Design the main swinging link of a hand-set desk arm. It joins two parallel pivots 165 mm apart. Depths count from its front face.

Both posts are 17.6 mm in diameter, and a 24 mm sprocket hub faces the link from behind at 14.3 mm depth. At the shoulder, a 1 mm washer and a spring squeezed to 3.5 mm, both 24 mm across, fit between link and hub; the spring presses with 72 N. At the elbow there is only a 1 mm washer of the same diameter, with 0.2 mm of end play. In front, a flat 24 mm washer bears at each pivot.

A chain runs behind the link from 15.9 mm depth, its straight run out to 25.3 mm from the centreline. At the shoulder, keep within 48 mm of the axis to clear the base. The link is bent most at the shoulder and is twisted by a load carried off to one side. Every gram brings the arm nearer to tipping. We build 5 a year.

The link has to be light yet stiff against twisting, so it is a hollow plate 65 mm wide and 14 mm thick. The straight chain run lies wholly behind that width. Pockets from the back leave a 1.7 mm face, 1.8 mm walls and crossed 1.4 mm webs. Round the shoulder a 48 mm boss stays full, since the bending is greatest there; the elbow's boss is 28.6 mm.

The stacks behind the link set the bearing lengths: 14.3 − 1 − 3.5 = 9.8 mm at the shoulder and 14.3 − 1 − 0.2 = 13.1 mm at the elbow. Seats of 25 mm sink washers and spring into the back. The 18 mm bores give 0.4 mm of play and have chamfered mouths.

A thin lip, 72 mm across, wraps the shoulder end and stands 2 mm proud of the back, outside the chain's path. The link is filament printed in PLA with its front face on the bed. Pockets and bores then stand upright, and only the set-back lip needs support.

The part in build123d (millimetres):

```python
"""Lower link."""

from math import atan2, degrees, dist
from build123d import *

LOWER_LENGTH = 165
LINK_THICK = 14
LINK_EDGE = 0.4
LOWER_WIDTH = 65
LIP_D, LIP_SET_BACK, LIP_PROUD = 72, 1, 2  # a thin lip wraps the lower link's foot
LIP_TIP = 13  # it is cut off on both edges of the link, this far past the axis
FACE, WALL, WEB = 1.7, 1.8, 1.4  # the link is pocketed from the back, between crossed webs
LOWER_CROSSES = 4
SHOULDER_BOSS = 48  # the lower link stays full round the shoulder, where it is bent most
END_PLAY = 0.2
LEAD_IN = 0.5
BORE = 18
SHOULDER_BEARING = 9.8
SEAT_D = 25
SPRING_FITTED = 3.5
THRUST_THICK = 1  # acetal
BOSS_D = SEAT_D + 2 * WALL
SPROCKET_FACE = SHOULDER_BEARING + THRUST_THICK + SPRING_FITTED  # from here on, depths count from the front face of the link that turns
ELBOW_BEARING = SPROCKET_FACE - END_PLAY - THRUST_THICK


def heading(start, end):
    return degrees(atan2(end[1] - start[1], end[0] - start[0]))


def round_edges(part, diameter):
    return part.edges().filter_by(GeomType.CIRCLE).filter_by(lambda edge: abs(2 * edge.radius - diameter) < 0.01)


def link_pockets(length, width, crosses, bosses):
    """The pockets in a link's back: inside its wall, round its two bosses, and between diagonal webs that keep it from twisting."""
    pitch, inside = length / (crosses - 1), width - 2 * WALL
    with BuildSketch(mode=Mode.PRIVATE) as pockets:
        with Locations((length / 2, 0)):
            SlotCenterToCenter(length, inside)
            with GridLocations(pitch, 0, crosses, 1):
                for side in (1, -1):
                    Rectangle(dist((0, 0), (pitch, width)), WEB, rotation=side * heading((0, 0), (pitch, width)), mode=Mode.SUBTRACT)
        for x, diameter in zip((0, length), bosses):
            with Locations((x, 0)):
                Circle(diameter / 2, mode=Mode.SUBTRACT)
    return pockets.sketch


def link_blank(length, width):
    with BuildPart(mode=Mode.PRIVATE) as blank:
        with BuildSketch():
            with Locations((length / 2, 0)):
                SlotCenterToCenter(length, width)
        extrude(amount=LINK_THICK)
        chamfer(blank.faces().filter_by(Axis.Z).edges(), LINK_EDGE)
    return blank.part


# The lip lies a little behind the link's face and stands proud of its back; it thins along each edge and ends in a 1.1 mm step
with BuildPart() as lip:
    with BuildSketch(Plane.XY.offset(LIP_SET_BACK)):
        Circle(LIP_D / 2)
        with Locations((LIP_TIP, 0)):
            Rectangle(LIP_D, LIP_D, align=(Align.MAX, Align.CENTER), mode=Mode.INTERSECT)
        with Locations((LOWER_LENGTH / 2, 0)):
            SlotCenterToCenter(LOWER_LENGTH, LOWER_WIDTH - 2 * LINK_EDGE, mode=Mode.SUBTRACT)
    extrude(amount=LINK_THICK + LIP_PROUD - LIP_SET_BACK)
with BuildPart() as link:
    add([link_blank(LOWER_LENGTH, LOWER_WIDTH), lip.part])
    with BuildSketch(Plane.XY.offset(FACE)):
        add(link_pockets(LOWER_LENGTH, LOWER_WIDTH, LOWER_CROSSES, (SHOULDER_BOSS, BOSS_D)))
    extrude(amount=LINK_THICK, mode=Mode.SUBTRACT)
    # Bores, with seats for the shoulder's spring and the elbow's washer
    for x, bearing in ((0, SHOULDER_BEARING), (LOWER_LENGTH, ELBOW_BEARING)):
        with Locations((x, 0, LINK_THICK)):
            CounterBoreHole(BORE / 2, SEAT_D / 2, LINK_THICK - bearing)
    chamfer(round_edges(link, BORE), LEAD_IN)

result = link.part
```
